The roof of a mower's cutting deck carries its engine and generator and closes the blade chamber below; 300 are needed a year. All positions run from the crankshaft's axis. Blades sweep a 400 mm radius.

The engine has four M10 threads on a 254 mm circle and an 80 mm boss, 8 mm deep. The generator's 22 mm shaft stands 283 mm to the left, with M8 bolts 80 mm before and behind it, and slides 14 mm in and 28 out to fit and tighten its belt. The side walls' outer faces lie 415 mm out. The front rim is an arc of 613 mm radius, 473 mm ahead; the rear rim, of the same radius, ends 480 mm behind. It reaches 270 mm to each side, 25 mm past the last of its rubber skirt's eleven bolts, and the walls run in to its ends. Two rails above, 181 mm to each side, and two cross ribs below, 106 mm before and behind, stiffen it. A sheet cover under the ribs shuts the belt and the generator's openings off from the blades. Clips for the starter's leads, the fuel hose and the generator's leads are held by M4 screws 225 mm behind, and 101, 137 and 267 mm to the left. A 3 g bump loads it with 2,400 N.

Rails and ribs carry the bending, so the top can be thin: it spreads the engine's bolts and keeps stones in. I use 3.04 mm S235, laser-cut flat, because every opening and the whole outline then come from one program and stay true to each other.

The outline follows the outer faces of walls and rims, so the welds run round the outside edge. A 90 mm hole clears the engine's boss by 5 mm all round, with four 11 mm holes about it.

For the generator there are three parallel slots, 30 mm wide for the shaft and 9 mm for the bolts, each with 42 mm of travel. The generator's feet leave part of the bolt slots open, so it takes the belt cover below to keep stones in there: the blades must never run without it.

Eight small slots take tabs on rails and ribs, with 0.4 mm of play. They place these pieces without a jig, which suits a few hundred decks a year. Three 5.4 mm holes take pressed-in M4 nuts.

The part in CadQuery (millimetres):

```python
"""Deck top. x runs to the left and y to the rear from the crankshaft's axis, z up from the ground.
RIM_Y, RAIL_TABS and DECK_CLIPS_Y are measured from the machine's origin, which lies DECK_Y ahead of the crankshaft."""

import math
import cadquery as cq

STRAP = 3.04
DECK_T = 3.04
WALL_T = 3.42
RAIL_T = 9.53
CLEAR = {3: 3.4, 4: 4.5, 5: 5.5, 6: 6.6, 8: 9, 10: 11, 12: 13}  # clearance holes
WELD_PLAY = 0.4
SIDES = (1, -1)  # left, right
CLIP_REACH = 15
HOSE_X = 152
CLINCH = {4: (5.4, 7.9, 2), 5: (6.4, 8.7, 2), 6: (8.7, 11, 4)}  # shank, body, its height
DECK_LEADS_X = (116, 282)
RAIL_X = 176
DECK_Y = 25
DECK_Z = 188
CUT_D = 800
DECK_R = CUT_D / 2 + 12
RIM_R, RIM_Y = 613, -448  # outer radius and foremost point of the front rim
DECK_UNDER = DECK_Z - DECK_T
SKIRT_PITCH = 51
REAR_BOLTS = 11
REAR_GAP = 80
REAR_RIM_END = 25
TAB_L, RAIL_TABS, RIB_TABS = 30, (-250, 300), 460  # tabs and slots place rails and ribs for welding
RIB_X = 88
RIB_Y = 104
DECK_CLIPS_X, DECK_CLIPS_Y = (*DECK_LEADS_X, HOSE_X), 250
ENGINE_PCD = 254
ENGINE_HOLE = 90
GENERATOR_X = 283.24
GENERATOR_BOLTS = 160
BELT_SLIDE = (14, 28)


def polar(r, angle, centre=(0, 0)):
    return centre[0] + r * math.cos(math.radians(angle)), centre[1] + r * math.sin(math.radians(angle))


def ring_of(pcd, count, start=45, centre=(0, 0)):
    return [polar(pcd / 2, start + 360 * k / count, centre) for k in range(count)]


def grid_of(size, centre=(0, 0)):
    return [(centre[0] + i * size[0] / 2, centre[1] + j * size[1] / 2) for i in SIDES for j in SIDES]


DECK_X = DECK_R + WALL_T
RIM_CENTRE = (0, RIM_Y + RIM_R - DECK_Y)
CORNER_Y = RIM_CENTRE[1] - math.sqrt(RIM_R**2 - DECK_X**2)
FRONT_RIM_ANGLE = math.degrees(math.asin(DECK_R / (RIM_R - WALL_T)))  # both rims meet the walls corner to corner, for a weld from outside
REAR_SKIRT = ((0, CUT_D / 2 + REAR_GAP - RIM_R), RIM_R, 90, REAR_BOLTS)


def skirt_angle(skirt, end):
    """From a skirt's middle to the place that lies end past its last bolt."""
    return math.degrees(((skirt[3] - 1) / 2 * SKIRT_PITCH + end) / skirt[1])


def rear_corner(inset):
    return polar(RIM_R - inset, 90 - skirt_angle(REAR_SKIRT, REAR_RIM_END), REAR_SKIRT[0])


def wall_line(r):
    """Corners of the left wall's face that lies r from the crankshaft: from the rear rim along a tangent, and on to the front rim."""
    x, y = rear_corner(WALL_T)
    turn = math.atan2(y, x) - math.acos(DECK_R / math.hypot(x, y))
    return [polar(r - DECK_R, math.degrees(turn), (x, y)), (r, r * math.tan(turn / 2)), (r, polar(RIM_R - WALL_T, FRONT_RIM_ANGLE - 90, RIM_CENTRE)[1])]


wall, corner = wall_line(DECK_X), rear_corner(0)
bend = math.degrees(math.atan2(wall[1][1], wall[1][0]))  # direction of the middle of the wall's bend
generator_x = GENERATOR_X + (BELT_SLIDE[1] - BELT_SLIDE[0]) / 2

result = (
    cq.Workplane("XY", origin=(0, 0, DECK_UNDER))
    .moveTo(*corner)
    .lineTo(*wall[0])
    .lineTo(*polar(DECK_X, 2 * bend))
    .threePointArc(polar(DECK_X, bend), (DECK_X, 0))
    .lineTo(DECK_X, CORNER_Y)
    .threePointArc((0, RIM_Y - DECK_Y), (-DECK_X, CORNER_Y))
    .lineTo(-DECK_X, 0)
    .threePointArc(polar(DECK_X, 180 - bend), polar(DECK_X, 180 - 2 * bend))
    .lineTo(-wall[0][0], wall[0][1])
    .lineTo(-corner[0], corner[1])
    .threePointArc((0, CUT_D / 2 + REAR_GAP), corner)
    .close()
    .pushPoints([(0, 0)])
    .circle(ENGINE_HOLE / 2)
    .pushPoints(ring_of(ENGINE_PCD, 4))
    .circle(CLEAR[10] / 2)
    .pushPoints([(x - CLIP_REACH, DECK_CLIPS_Y - DECK_Y) for x in DECK_CLIPS_X])
    .circle(CLINCH[4][0] / 2)
    .pushPoints([(k * (RAIL_X + RAIL_T / 2), y - DECK_Y) for k in SIDES for y in RAIL_TABS])
    .rect(RAIL_T + WELD_PLAY, TAB_L + WELD_PLAY)
    .pushPoints(grid_of((RIB_TABS, 2 * RIB_Y + STRAP), (RIB_X, 0)))
    .rect(TAB_L + WELD_PLAY, STRAP + WELD_PLAY)
    # the generator slides in to fit the belt, and out to tighten it
    .pushPoints([(generator_x, 0)])
    .slot2D(sum(BELT_SLIDE) + 30, 30)
    .pushPoints([(generator_x, k * GENERATOR_BOLTS / 2) for k in SIDES])
    .slot2D(sum(BELT_SLIDE) + CLEAR[8], CLEAR[8])
    .extrude(DECK_T)
)
```
